Turning this spindle sets the rebound damping of a motorcycle shock by moving a 5 mm needle that crosses its axis at right angles. Depths count from the outer face of the rod-end block: a 7 mm bore to 4.5 mm, M8 × 0.5 thread from 5.5 to 15.5, then a 9 mm bore, open at the far side for assembly. The needle's axis is at 21 mm. The centre of its round end must sit 5.77 mm from the spindle's axis when shut and 4.52 mm when open, over two and a half turns. Oil pushes the needle back with up to 147 N. Outside, a knob with a 6.5 mm bore, 8 mm deep, stands 0.6 mm off the block when shut. Mud and water must stay out; 400 are made yearly.

Two and a half turns of a 0.5 mm thread move the spindle 1.25 mm, just what the needle needs. A 45° cone therefore gives one for one. The needle touches it between 2.75 and 4.0 mm radius, and the cone runs from 2 to 4.47, so contact never reaches an edge. The thread's helix is only about 1.2°, so 147 N can't turn it back.

The part is turned from 303 stainless, which stands water and takes a fine finish under the seal. Behind the cone is an 8.94 mm collar. It meets the end of the 9 mm bore as the open stop, and the spindle can't come out towards the rider.

A 1 mm O-ring in a 5.4 mm groove stands about 7.4 mm across, so it clears the 7.5 mm thread crests on its way to the 7 mm bore. The outer end is knurled to 6.58 mm for the knob, with a 1.5 mm screwdriver slot.

The part in CadQuery (millimetres):

```python
"""Rebound spindle. From the knob's back. Its 45 degree cam lifts the needle; the cam's back is the open stop."""

from math import cos, radians
import cadquery as cq

RUN = 0.06
PRESS = 0.04
SPINDLE_THREAD = (8, 0.5)
GLAND = {1: (0.8, 1.5), 1.5: (1.2, 2), 2: (1.6, 2.65), 2.5: (2, 3.15)}  # O-ring cord: depth and width of its groove
SPOT_Y = 21
CAM_BORE = 9
SPINDLE_BORE = 7
SPINDLE_TAP = 5.5
SPINDLE_STOP = 15.5
REBOUND_CLICKS = (6, 9, 15)
DIAL_D = 22
DIAL_H = 8
DIAL_BORE = 6.5
DRIVER_SLOT = 1.5
SPINDLE_SEAL = 2.6
KNOB_GAP = 0.6
FINE_RELIEF = 1.1
NEEDLE_D = 5
CAM_CONTACT = 3.25
CAM_TIP = 4
REBOUND_IN, REBOUND_ALL = (n / REBOUND_CLICKS[0] * SPINDLE_THREAD[1] for n in REBOUND_CLICKS[1:])
REBOUND_OUT = REBOUND_ALL - REBOUND_IN
DIAL_Y = SPOT_Y + REBOUND_IN + KNOB_GAP
CAM_APEX = DIAL_Y + CAM_CONTACT - NEEDLE_D / 2 * cos(radians(45))
SPINDLE_COLLAR = DIAL_Y - SPOT_Y + SPINDLE_STOP + REBOUND_OUT
SPINDLE_START = SPINDLE_COLLAR - SPINDLE_STOP + SPINDLE_TAP + 1.5 * SPINDLE_THREAD[1]


def turned(*corners):
    """A half section, revolved. Each corner is (diameter, z)."""
    return cq.Workplane("XZ").polyline([(d / 2, z) for d, z in corners]).close().revolve(360, (0, 0), (0, 1))


def band(inner, outer, z, width):
    return cq.Workplane("XY", origin=(0, 0, z)).circle(outer / 2).circle(inner / 2).extrude(width)


def root(thread):
    """Diameter of the relief behind a male thread."""
    return round(thread[0] - 1.4 * thread[1], 1)


land, cam, knurl, d = SPINDLE_BORE - RUN, CAM_BORE - RUN, DIAL_BORE + 2 * PRESS, SPINDLE_THREAD[0]
spindle = (
    turned((0, -DIAL_H), (knurl - 2 * 0.4, -DIAL_H), (knurl, -DIAL_H + 0.4), (knurl, 0), (land, 0), (land, SPINDLE_START - 0.5), (d, SPINDLE_START), (d, SPINDLE_COLLAR), (cam, SPINDLE_COLLAR),
           (cam, CAM_APEX - cam / 2), (CAM_TIP, CAM_APEX - CAM_TIP / 2), (0, CAM_APEX - CAM_TIP / 2))
    .cut(band(SPINDLE_BORE - 2 * GLAND[1][0], CAM_BORE, SPINDLE_SEAL, GLAND[1][1]))
    .cut(band(root(SPINDLE_THREAD), CAM_BORE, SPINDLE_COLLAR - FINE_RELIEF, FINE_RELIEF))
    .cut(cq.Workplane("XY", origin=(0, 0, -DIAL_H)).box(DIAL_D, DRIVER_SLOT, 2 * DRIVER_SLOT))
)

result = spindle
```
